I need a small skid for the underside of a quadcopter's tail, to take scrapes that would otherwise wear the body plate.

Measure from the body centre, x left and y aft. The body plate is 3 mm thick and flat underneath. Its tail ends in two prongs whose unrounded corners are at (±14.5, 87.5), (±13, 105), (±7, 105) and (±5.5, 102.5). Two posts tapped M3 stand above it at (±9.5, 98), with clearance holes below them. The skid's lower face must be smooth.

On level ground the arms touch first, but a landing on a stone or mound can put the aircraft and battery on it, 17 N in all. It works in dust and grit, should be cheap to replace, and is needed 10,000 times a year.

The load is small and the backing is flat, so the choice is about price and replacement: phenolic laminate, routed, held by two countersunk M3 screws into the posts.

A 90 degree countersink from 6.8 to 3.2 mm is 1.8 mm deep. The sheet is 2.25 mm thick, which sinks the head fully and leaves 0.45 mm of plain hole.

The part covers only the area round the two screws, from about y = 92 to the tail. Its prongs follow those of the body plate and end half a millimetre further aft, so they touch before the body plate's when the tail drops onto a mound. That is a thin margin, and a steep strike may still mark the body plate. The notch between the prongs follows the body plate's own.

CAD program (FreeCAD, mm):

```python
"""Tail plate, drawn upside down: its countersunk face, on top here, looks down in the aircraft."""

import math

import FreeCAD as App
import Part
from FreeCAD import Vector

SKID_T = 2.25
M3_CLEAR = 3.2
SINK_D = 6.8  # ISO 10642 M3
TAIL_POST = (9.5, 98)


def pair(x, y):
    return [(x, y), (-x, y)]


TAIL_EDGE = [(0, 92, 4), (5, 93.5, 3), (14.6, 91, 2), (13.8, 105.5, 3), (7, 105.5, 1.5), (5.5, 102, 1.5)]


def outline(corners):
    """A face through (x, y, corner radius)."""
    points = [Vector(x, y, 0) for x, y, r in corners]
    arcs = []
    for i, (x, y, r) in enumerate(corners):
        p = points[i]
        u = (points[i - 1] - p).normalize()
        v = (points[(i + 1) % len(points)] - p).normalize()
        half_angle = u.getAngle(v) / 2
        setback = r / math.tan(half_angle)
        middle = p + (u + v).normalize() * (r / math.sin(half_angle) - r)
        arcs.append((p + u * setback, middle, p + v * setback))
    edges = []
    for i, (start, middle, end) in enumerate(arcs):
        edges.append(Part.LineSegment(arcs[i - 1][2], start).toShape())
        edges.append(Part.Arc(start, middle, end).toShape())
    return Part.Face(Part.Wire(edges))


def both_sides(half):
    return outline(half + [(-x, y, r) for x, y, r in reversed(half) if x])


plate = both_sides(TAIL_EDGE).extrude(Vector(0, 0, SKID_T))
for x, y in pair(*TAIL_POST):
    top = Vector(x, y, SKID_T)
    down = Vector(0, 0, -1)
    plate = plate.cut(Part.makeCylinder(M3_CLEAR / 2, SKID_T, top, down))
    plate = plate.cut(Part.makeCone(SINK_D / 2, M3_CLEAR / 2, (SINK_D - M3_CLEAR) / 2, top, down))

result = plate
Part.show(result)
```
